This shaft brings a servo's torque out to the arm. Heights in mm from its lower end.
- Arm: 21-tooth spline, 4.8 across tips, 4.3 at the roots, up to 9.5; M2 screw in the end. The case reaches 6.6.
- Ball bearing with 5.0 bore, from 3.8 to 5.8; slides on from above.
- Steel gear with 5.0 bore, from 0 to 3.75, countersunk 45° x 0.6 underneath. The shaft enters from below and must not pull out upward.
- 1.0 cross pin, radial, at height 2.7, pressed through gear and shaft; its inner end stops 1.1 from the axis.
- Plastic bush, 3.04 across, pressed in from below, top at 5.2.
- Load: 0.20 N m, with 20 N sideways at 9.5.
- Gear hobbing stops at module 0.3; drawn profiles can be bought.
- 100,000 a year.

A 21-tooth spline of 4.8 mm is finer than module 0.3, so it can't be hobbed here. The shaft is turned from drawn brass spline rod, 5.3 mm across, with teeth from end to end. At the thinnest ring, 4.3 mm outside and 3.0 mm inside, 0.20 N m makes only about 17 MPa of shear, and a few times that at the edge of the cross pin's hole, so brass will do.

Each seat is turned on the tooth lands, and each is smaller than the last: 5.04 mm presses in the gear, 4.99 mm slides in the bearing and 4.8 mm takes the arm. What is left of the full rod forms a head at the bottom, which seats in the gear's countersink and holds the shaft in.

A 3.0 mm pocket, 5.2 mm deep, takes the bush. The gear's press fit squeezes it, so it is bored to size with the gear on. The M2 thread runs 4 mm deep. The cross pin's hole is 0.985 mm and goes through one wall only.

CAD program (CadQuery, mm):

```python
"""Output shaft. Splined from end to end: the teeth form the head, their lands seat wheel and bearing, and the top takes the arm."""

import math
import cadquery as cq

DECK_Z = 14.55
BREAK, LEAD_IN = 0.1, 0.3
FACE_1 = 0.8
FACE_2 = 0.8
FACE_3 = 1.2
FILM, WHEEL_GAP = 0.05, 0.4
PAD_H = 0.2
GEAR_1_Z = DECK_Z + PAD_H + FILM
GEAR_2_Z = GEAR_1_Z + FACE_1 + WHEEL_GAP
GEAR_3_Z = GEAR_2_Z + FACE_2 + WHEEL_GAP
OUTPUT_Z = GEAR_3_Z + FACE_3 + WHEEL_GAP
SPLINE_TEETH, SPLINE_D, SPLINE_ROOT = 21, 4.8, 4.3      # 21-tooth micro servo spline
SPLINE_FOOT, SPLINE_FLANK = 0.55, 25                    # a tooth's width at the root, and its flanks' angle
SPLINE_TOP, SPLINE_BREAK = 28.3, 0.2
SPLINE_ROD_D = 5.3                                      # the shop can't hob so fine a spline: shaft of drawn rod and wheel are two pieces
ARM_THREAD, ARM_PITCH, ARM_THREAD_L = 2.0, 0.4, 4.0     # M2 for the arm's screw
BEARING_W = 2.0
BEARING_Z = 22.6
SEAT_D = 4.99
OUTPUT_BORE, SHAFT_PRESS, HEAD_SINK = 5.0, 0.04, 0.6
SHAFT_L, SHAFT_SEAT_L = SPLINE_TOP - OUTPUT_Z, BEARING_Z + BEARING_W - OUTPUT_Z
COLLAR_L = BEARING_Z - FILM - OUTPUT_Z
STOP_PIN_Z = 21.5
STOP_PIN_HOLE = 0.985
POCKET_D, POCKET_L = 3.0, 5.2


def spline_corners():
    """The corners of the drawn rod's straight-sided spline; the first tooth is on +X."""
    corners = []
    for k in range(SPLINE_TEETH):
        for side, d in ((-1, SPLINE_ROOT), (-1, SPLINE_ROD_D), (1, SPLINE_ROD_D), (1, SPLINE_ROOT)):
            half = SPLINE_FOOT / 2 - (d - SPLINE_ROOT) / 2 * math.tan(math.radians(SPLINE_FLANK))
            angle = 2 * math.pi * k / SPLINE_TEETH + side * math.asin(2 * half / d)
            corners.append((d / 2 * math.cos(angle), d / 2 * math.sin(angle)))
    return corners


head, press, seat, tip, core = SPLINE_ROD_D / 2 + BREAK, (OUTPUT_BORE + SHAFT_PRESS) / 2, SEAT_D / 2, SPLINE_D / 2, (ARM_THREAD - ARM_PITCH) / 2
cone = OUTPUT_BORE / 2 + HEAD_SINK
turned = (
    cq.Workplane("XZ")
    .polyline([
        (POCKET_D / 2 + LEAD_IN, 0), (head, 0), (head, cone - head), (press, cone - press), (press, COLLAR_L - LEAD_IN), (seat, COLLAR_L),
        (seat, SHAFT_SEAT_L), (tip, SHAFT_SEAT_L + LEAD_IN), (tip, SHAFT_L - SPLINE_BREAK), (tip - SPLINE_BREAK, SHAFT_L),
        (ARM_THREAD / 2, SHAFT_L), (ARM_THREAD / 2, SHAFT_L - ARM_THREAD_L), (core, SHAFT_L - ARM_THREAD_L), (core, POCKET_L),
        (POCKET_D / 2, POCKET_L), (POCKET_D / 2, LEAD_IN),
    ])
    .close()
    .revolve(360, (0, 0, 0), (0, 1, 0))
)
rod = cq.Workplane("XY").polyline(spline_corners()).close().extrude(SHAFT_L)
stop_pin_hole = (
    cq.Workplane("YZ")
    .center(0, STOP_PIN_Z - OUTPUT_Z)
    .circle(STOP_PIN_HOLE / 2)
    .extrude(SPLINE_ROD_D)
)

result = turned.intersect(rod).cut(stop_pin_hole)
```
